The nose of a slope mower is a level steel tube, 42 mm in diameter, carried ahead of the frame. Branches could catch in the gap behind it. We need a cover that makes them slide up and over.

Positions from the tube's axis:
- Two upright mounting flanges, 8 mm thick and 110 mm wide, stand with their middle plane 108 mm behind. Their top edges are 35 mm up, and their centres 200 mm left and right.
- The cover is fixed to the tube and to both flanges.
- It should shield what lies behind to at least 100 mm above the axis.
- The straight part of the tube is 960 mm long.
- Knocks on the nose go into the tube; the cover only meets brush.
- Rain and cuttings must not collect in it. 300 a year.

Brush slides on a slope and catches on a step, so the front face rises at 52 degrees from level and starts as a tangent on the tube. It rises to a crest 110 mm above the axis. A 20 mm flat there gives a blunt top edge, and a steep rear face comes down to rest on the two flanges.

That is one sheet with two bends, laser-cut and folded. Both bends turn less than 90 degrees, so the legs stay clear of the press tools. It is 960 mm wide, the whole straight part of the tube. A width of 610 mm would cover both flanges with 50 mm to spare at each side, but leave 175 mm of the straight tube bare at each end, where branches can still catch in the gap behind it. The ends reach 225 mm past the flanges; there the weld to the tube, which runs right to the ends, and the two bends hold the sheet against brush.

As the tube takes the knocks, 2 mm S235 is enough, and it welds easily to the tube's 42 mm curve and to the flanges. The section is open below and at the ends, so most water and grass fall through. But the slope touches the tube 8 mm below the tube's top, and behind it the two form a narrow gutter, 10 mm wide at the top, where water and cuttings would collect. So after welding, the gutter is filled along its whole length with paintable seam sealer, up to the tube's top and with a fall to the rear, and they run off over the tube. The sealer is put in from below, and isn't drawn.

CAD program (build123d, mm):

```python
"""Front plate. Origin on the bumper's axis. The slope lies on the tube, the back rests on the flanges.
After welding, the gutter between slope and tube is filled with seam sealer, which isn't drawn."""

import math
from build123d import *

SHEET = 2
HEAVY = 8
TUBE = 50
FRAME_Z = 414
FRAME_FRONT = -583
FRAME_TOP = FRAME_Z + TUBE / 2
BUMPER_D = 42
BUMPER_Y = -720
BUMPER_Z = 404
FLANGE_Y = FRAME_FRONT - TUBE / 2
SHIELD_W, SHIELD_SLOPE, SHIELD_TOP, SHIELD_FLAT = 960, 52, 514, 20  # SHIELD_W: the whole straight part of the tube
CUT = Mode.SUBTRACT


def polar(r, degrees, about=(0, 0)):
    return about[0] + r * math.cos(math.radians(degrees)), about[1] + r * math.sin(math.radians(degrees))


def outline(*corners):
    """A face through corners (u, v) or (u, v, radius)."""
    if sum(a[0] * b[1] - a[1] * b[0] for a, b in zip(corners, corners[1:] + corners[:1])) < 0:
        corners = corners[::-1]
    points, runs, edges = [Vector(c[0], c[1]) for c in corners], [], []
    for k, (corner, p) in enumerate(zip(corners, points)):
        a, b = (points[k - 1] - p).normalized(), (points[(k + 1) % len(points)] - p).normalized()
        r, half = corner[2] if len(corner) > 2 else 0, math.radians(a.get_angle(b)) / 2
        back = r / math.tan(half)
        runs.append((p + a * back, p + (a + b).normalized() * (r / math.sin(half) - r), p + b * back) if r else (p,))
    for run, after in zip(runs, runs[1:] + runs[:1]):
        if len(run) == 3:
            edges.append(Edge.make_three_point_arc(*run))
        if (after[0] - run[-1]).length > 1e-6:
            edges.append(Edge.make_line(run[-1], after[0]))
    return Face(Wire(edges))


def folded(line, t, r):
    """The section of a sheet with one face along line and its thickness to the left; r is the inside radius of the bends."""
    points = [Vector(*p) for p in line]
    ways = [(b - a).normalized() for a, b in zip(points, points[1:])]
    near, far = [], []
    for p, a, b in zip(points, ways[:1] + ways, ways + ways[-1:]):
        q, turn = p + Vector(0, 0, 1).cross(a + b) * (t / (1 + a.dot(b))), a.cross(b).Z
        near.append((p.X, p.Y, (r + t * (turn > 0)) * (abs(turn) > 1e-6)))
        far.append((q.X, q.Y, (r + t * (turn < 0)) * (abs(turn) > 1e-6)))
    return outline(*near, *far[::-1])


def plate(face, t, *holes):
    """A plate in the YZ plane, t thick about x = 0, with holes (y, z, d)."""
    with BuildPart() as part:
        with BuildSketch(Plane.YZ):
            add(face)
            for y, z, d in holes:
                with Locations((y, z)):
                    Circle(d / 2, mode=CUT)
        extrude(amount=t / 2, both=True)
    return part.part


top, touch = SHIELD_TOP - BUMPER_Z, polar(BUMPER_D / 2 + SHEET, 90 + SHIELD_SLOPE)
crest = touch[0] + (top - touch[1]) / math.tan(math.radians(SHIELD_SLOPE))
back = (FLANGE_Y - HEAVY / 2 - BUMPER_Y, FRAME_TOP - BUMPER_Z + 0.8)

result = plate(folded([back, (crest + SHIELD_FLAT, top), (crest, top), polar(-4, SHIELD_SLOPE, touch)], SHEET, SHEET), SHIELD_W)
```
